This is the main body of a dust-tight electrical enclosure that stands between a positioner's uprights, with its lid facing the rear. Datum: centre of the front wall's outer face; x up, y across, z toward the lid, in mm.

- Room: 410 across, 439 high, 270 deep.
- Mounting plate, 260 x 250, on four M4 standoffs at x ±122, y -106 and 130. Its tallest device ends at z 71; lid fittings reach in to about z 94.
- Lid on six M4 standoffs at x -120, 0 and 120, y ±165, over a 4 mm gasket.
- Separate roof and floor sheets, 307 wide, are welded in.
- Four M20 sockets in the front wall at y -134, x 0, 35, 70 and 105. A cross tube 60 ahead rises to x -25.
- M5 earth studs at (-115, -134), (-80, -134) and (-115, -55).
- 40 a year.

One 1.5 mm DC01 sheet, cut by laser with all its holes, folds into a channel: front wall 310 wide, sides 120 deep, 290 high. That leaves more than 20 mm between the deepest lid fitting and the tallest device.

The side walls end in rims turned 18 mm outward. They give the gasket a flat seat and carry the lid's standoffs at y ±165, outside the dust-tight space. Top and bottom stay open, because the roof and floor are welded in there, and the whole is coated afterwards. The sockets sit from mid-height up, so their plugs pass above the cross tube. Their holes are 20.4 mm; the standoffs press into 7.1 mm holes.

CAD program (OpenSCAD, mm):

```openscad
// Control box.

$fn = 96;

BOX_H = 290;
BOX_W = 310;
BOX_D = 120;
BOX_RIM = 18;
BOX_T = 1.5;
BOX_R = 1.5;
LID_SCREWS = [for (x = [-120, 0, 120], side = [-1, 1]) [x, side * (BOX_W / 2 + BOX_RIM / 2 + 1)]];
MOTOR_SOCKETS = [for (x = [0, 35, 70, 105]) [x, -134]];  // lift, tilt, rotation and its encoder
SOCKET_D = 20;
EARTH_D = 5;
EARTH_AT = [-115, -134];
MAINS_EARTH_AT = [-80, -134];
BOND_AT = [-115, -55];
CHASSIS_Y = 12;
CHASSIS_SCREWS = [for (x = [-122, 122], y = [-118, 118]) [x, y]];
STANDOFF_D = 7.1;
eps = 0.01;

// Points on an arc, from angle a to angle b.
function arc(centre, r, a, b) =
    let (steps = $fn / 4)
    [for (i = [0:steps]) centre + r * [cos(a + (b - a) * i / steps), sin(a + (b - a) * i / steps)]];

// Holes through a sheet whose underside is at z.
module drill(d, points, z = 0) {
    for (p = points)
        translate([p.x, p.y, z - eps])
            cylinder(d = d, h = BOX_T + 2 * eps);
}

// The section of the sheet: floor, walls and outward rims, bent at the inside radius.
module section() {
    outer_r = BOX_R + BOX_T;
    foot = [BOX_W / 2 - outer_r, outer_r];
    top = [BOX_W / 2 + BOX_R, BOX_D - outer_r];
    rim = BOX_W / 2 + BOX_RIM;
    right = concat(
        arc(foot, outer_r, -90, 0),
        arc(top, BOX_R, 180, 90),
        [[rim, BOX_D - BOX_T], [rim, BOX_D]],
        arc(top, outer_r, 90, 180),
        arc(foot, BOX_R, 0, -90)
    );
    left = [for (i = [len(right) - 1:-1:0]) [-right[i].x, right[i].y]];
    polygon(concat(right, left));
}

difference() {
    rotate([90, 0, 90])
        linear_extrude(height = BOX_H, center = true)
            section();

    // sockets
    drill(SOCKET_D + 0.4, MOTOR_SOCKETS);
    // earth
    drill(EARTH_D, [EARTH_AT, MAINS_EARTH_AT, BOND_AT]);
    // chassis
    drill(STANDOFF_D, [for (p = CHASSIS_SCREWS) p + [0, CHASSIS_Y]]);
    // lid
    drill(STANDOFF_D, LID_SCREWS, BOX_D - BOX_T);
}
```
